An artificial leg's cast knee frame has to hold a 34 mm shin tube with 2 mm walls, which the fitter must be able to turn, and then lock with a hex key. Heights count upward from the frame's lower face. A 38 mm hole goes through its 24 mm thick floor, and above that 25 mm more are free. The tube comes from below and a cable passes through it into the frame. Below the face, the part must stay inside the frame's outline, about 58 × 57 mm. Standing on the toe, 160 mm ahead of the tube, gives 1,200 N along the tube and about 190 N m of bending; twist reaches 50 N m. Expect sweat and rain. The yearly number is 200.

Slitting the cast frame itself would put the clamp's bending into a casting, so the clamp is a separate 7075 sleeve, bonded into the 38 mm hole. Once machined, and before bonding, it is anodised 15 µm thick and sealed, as bare 7075 pits in sweat. Its sizes, the M5 thread's included, hold with this layer on. Glue grips a sealed layer less well, but at 50 N m the bond sees only 2,630 N over 2,860 mm², or 0.9 MPa. The collar's upper face rests against the frame and passes the standing load.

The tube enters 52 mm deep, which spreads the bending, and stops at an inner ring with a 28 mm opening for the cable. Below the frame is a 15 mm high collar with one lug and an M5 screw. A 1.5 mm slit opens it, and a cross slit frees its jaws from the bonded sleeve, which couldn't close. By estimate it grips with more than 65 N m, still to be tested. This takes 9 N m at the screw, which then carries about 9 kN, or 630 MPa. Stainless steel A2-70 yields at 450 MPa, so the screw must be of class 12.9, with a zinc-flake coat against sweat.

The blank is turned with a round flange, which is then milled down to collar and lug. The lug reaches 27.5 mm from the axis, inside the frame's outline.

The model, in build123d:

```python
"""Shin clamp, modelled upside down: z counts downward from the collar's upper face, which lies 0.1 mm below the frame's lower face.

FRAME_BOTTOM, SHIN_TUBE_TOP and SHIN_COLLAR_TOP are heights from the knee's axis, counted upward.
All sizes hold after anodising.
"""

from collections import namedtuple
from math import acos, atan2, cos, pi, radians, sin, sqrt, tan
from build123d import *

Drilled = namedtuple("Drilled", "at along d depth tap tap_depth pitch finish", defaults=(0, 0, 0, ""))
PY = (0, 1, 0)
PZ = (0, 0, 1)
DRILL_POINT = 0.18  # of the diameter, at 140 degrees
LEAD_ANGLE = 30


def sleeve_profile(bore, outside, z0, z1):
    return [(bore / 2, z0), (outside / 2, z0), (outside / 2, z1), (bore / 2, z1)]


LUG_REACH, LUG_HALF, SLIT, CLAMP_SCREW_OFFSET = 7.5, 9, 1.5, 1.8  # an M5 screw at 9 N m grips with about 65 N m
HEAD_ROOM = 8.8
FRAME_BOTTOM = -232
SHIN_TUBE_TOP = -195
SHIN_COLLAR, SHIN_COLLAR_R, SHIN_COLLAR_TOP, SHIN_SLIT_FLOOR = 15, 20, FRAME_BOTTOM - 0.1, 5
SHIN_CLAMP = [(14, -40), (18.4, -40), (18.95, -39.4), (18.95, 0), (29, 0), (29, SHIN_COLLAR), (17.5, SHIN_COLLAR), (17.02, SHIN_COLLAR - 0.5), (17.02, SHIN_COLLAR_TOP - SHIN_TUBE_TOP), (14, SHIN_COLLAR_TOP - SHIN_TUBE_TOP)]


def facing(at, way):
    return Plane(Vector(at), z_dir=Vector(way)).location


def contour(plane, items):
    """A sketch whose outline runs like a belt round corners and circles."""
    items = [(Vector(p[0], p[1]), p[2] if len(p) > 2 else 0) for p in items]
    normals = [atan2((b - a).Y, (b - a).X) - acos((r - q) / (b - a).length) for (a, r), (b, q) in zip(items, items[1:] + items[:1])]
    with BuildSketch(plane) as sketch:
        with BuildLine():
            for k, (centre, r) in enumerate(items):
                on = lambda c, radius, angle: c + Vector(cos(angle), sin(angle)) * radius
                way = 1 if r > 0 else -1
                turn = way * ((way * (normals[k] - normals[k - 1])) % (2 * pi))
                if r:
                    ThreePointArc(*[on(centre, r, normals[k - 1] + turn * t) for t in (0, 0.5, 1)])
                Line(on(centre, r, normals[k]), on(*items[(k + 1) % len(items)], normals[k]))
        make_face()
    return sketch.sketch


def slab(plane, items, start, end, mode=Mode.ADD):
    """Extrudes a contour from one offset of its plane to another."""
    return extrude(contour(plane.offset(start), items), end - start, dir=plane.z_dir, mode=mode)


def block(x0, x1, y0, y1, z0, z1, mode=Mode.ADD):
    return slab(Plane.XY, [(x0, y0), (x1, y0), (x1, y1), (x0, y1)], z0, z1, mode)


def turned(profile, at=Location(), mode=Mode.ADD):
    with BuildSketch(Plane(at * Rot(90, 0, 0))) as sketch:
        with BuildLine():
            for a, b in zip(profile, profile[1:] + profile[:1]):
                RadiusArc(a[:2], b[:2], b[2]) if len(b) > 2 else Line(a[:2], b)
        make_face()
    return revolve(sketch.sketch, at.z_axis, mode=mode)


def rod(d, z0, z1, at=Location(), mode=Mode.ADD):
    return turned(sleeve_profile(0, d, z0, z1), at, mode)


def drill(holes):
    for h in holes:
        point = DRILL_POINT * h.d if h.finish in ("", "ream") else 0
        taper = h.depth * tan(radians(LEAD_ANGLE)) if h.finish == "cone" else 0
        turned([(0, 0), (h.d / 2, 0), (h.d / 2 - taper, h.depth), (0, h.depth + point)], facing(h.at, h.along), Mode.SUBTRACT)
        if h.tap:
            rod(h.tap, 0, h.tap_depth, facing(h.at, h.along), Mode.SUBTRACT)


def collar_plan(r):
    reach = r + LUG_REACH
    root = sqrt((r + 4.6) ** 2 - (LUG_HALF + 4.5) ** 2)
    return [(0, 0, r), (root, -LUG_HALF - 4.5, -4.5), (reach - 2, 2 - LUG_HALF, 2), (reach - 2, LUG_HALF - 2, 2), (root, LUG_HALF + 4.5, -4.5)]


def collar_holes(r, z, spot_face=HEAD_ROOM):
    """The seat for the screw's head, which grows away from the tube, its clearance hole and its thread."""
    x, seat = r + CLAMP_SCREW_OFFSET, 2 - LUG_HALF
    return [Drilled((x + (spot_face - HEAD_ROOM) / 2, seat - 7, z), PY, spot_face, 7, finish="square"), Drilled((x, seat, z), PY, 5.3, -seat - 0.6), Drilled((x, 0, z), PY, 4.2, 12.5, 5, 11)]


def collar_outline(r, z0, z1):
    waste = contour(Plane.XY.offset(z0), [(-40, -40), (40, -40), (40, 40), (-40, 40)]) - contour(Plane.XY.offset(z0), collar_plan(r))
    extrude(waste, z1 - z0, dir=PZ, mode=Mode.SUBTRACT)


def clamp_collar(r, z0, z1, floor, spot_face=HEAD_ROOM):
    """Cuts a turned flange down to a slit collar with its lug and screw hole."""
    collar_outline(r, z0, z1)
    block(floor, 40, -SLIT / 2, SLIT / 2, z0, z1, Mode.SUBTRACT)
    block(floor, 40, -40, 40, z0 - SLIT / 2, z0 + SLIT / 2, Mode.SUBTRACT)  # frees the two jaws
    drill(collar_holes(r, (z0 + z1) / 2, spot_face))


with BuildPart() as piece:
    turned(SHIN_CLAMP)
    clamp_collar(SHIN_COLLAR_R, 0, SHIN_COLLAR, SHIN_SLIT_FLOOR)

result = piece.part
```
